Every brake valve leaves the works with its four air ports closed against dirt and damp, and the vehicle builder pulls the closures out by hand just before fitting the pipes. Each port is an M22 x 1.5 thread, 20.5 mm across its crests, with 14 mm of full thread, in a flat-faced boss 33 mm across. The closure must push in without turning, stay in through handling and frost, leave no scrap in the thread, and come out without a tool, also with gloves on. It is used once. At 40,000 valves a year that makes 160,000.

For 160,000 throwaway pieces I want one cheap moulding. Soft LDPE bends over the threads without shedding chips.

The plug is 20.2 mm in diameter, so it slips past the 20.5 mm crests, and 8 mm long. Two ring barbs, 22.09 mm across, do the holding. They overlap the crests by about 0.8 mm a side, which leaves grip when the plastic shrinks in frost. Each barb slopes on its leading side, to go in easily. The plug is hollow with a wall of about 1.5 mm, which lets it give and saves material. A pair of slides forms the barbs.

A 32.5 mm flange, 2 mm thick, covers the port's face. A tab 15 mm wide reaches 37 mm from the centre, well past the boss. It has a window in it and a 1 mm raised bar at its end, so that a gloved finger gets hold and peels the cap out from one side.

The model, in OpenSCAD:

```openscad
// Shipping cap.

$fn = 96;

PORT_D = 22;
TIGHT = 0.09;  // by which the barbs exceed the thread's nominal diameter
CAP_D = 32.5;
CAP_T = 2;
TAB_L = 37;
TAB_W = 15;
TAB_RIM = 3;
// the plug clears the thread's crests; its barbs bend over them
CAP_PLUG_D = 20.2;
CAP_PLUG = 8;
CAP_BARBS = [-2, -5];

eps = 0.01;

r = CAP_PLUG_D / 2;
tip = (PORT_D + TIGHT) / 2;
barbs = [for (z = CAP_BARBS) each [[r, z], [tip, z], [tip, z - 0.5], [r, z - 1.1]]];

// rounds every corner of a 2D shape, outer and inner
module rounded(f) {
    offset(r = f) offset(delta = -f)
        offset(r = -f) offset(delta = f)
            children();
}

module tab() {
    translate([TAB_L / 2, 0])
        square([TAB_L, TAB_W], center = true);
}

module window() {
    translate([(CAP_D / 2 + TAB_L - TAB_RIM) / 2, 0])
        square([TAB_L - TAB_RIM - CAP_D / 2 - 1, TAB_W - 2 * TAB_RIM], center = true);
}

module flat() {
    linear_extrude(CAP_T)
        rounded(0.8)
            difference() {
                union() {
                    circle(d = CAP_D);
                    tab();
                }
                window();
            }
}

// grip at the tab's end
module grip() {
    translate([TAB_L - TAB_RIM / 2 - (TAB_RIM - 1) / 2, -(TAB_W - 2) / 2, CAP_T - eps])
        cube([TAB_RIM - 1, TAB_W - 2, 1 + eps]);
}

module plug() {
    fillet = 1;
    rotate_extrude()
        polygon(concat(
            [[0, eps], [r, eps]],
            barbs,
            [for (i = [0 : 24])
                let (a = -90 * i / 24)
                [r - fillet + fillet * cos(a), fillet - CAP_PLUG + fillet * sin(a)]],
            [[0, -CAP_PLUG]]
        ));
}

module recess() {
    fillet = 0.8;
    floor_z = 1.6 - CAP_PLUG;
    above = 1;  // the wall runs on past the top face, at the same draft
    top_r = r - 1.5 + above * 0.2 / (CAP_T - floor_z);
    rotate_extrude()
        intersection() {
            offset(r = fillet) offset(delta = -fillet)
                polygon([
                    [-2, CAP_T + above],
                    [top_r, CAP_T + above],
                    [r - 1.7, floor_z],
                    [-2, floor_z]
                ]);
            translate([0, -CAP_PLUG])
                square([CAP_D, CAP_PLUG + CAP_T + 2 * above]);
        }
}

difference() {
    union() {
        flat();
        grip();
        plug();
    }
    recess();
}
```
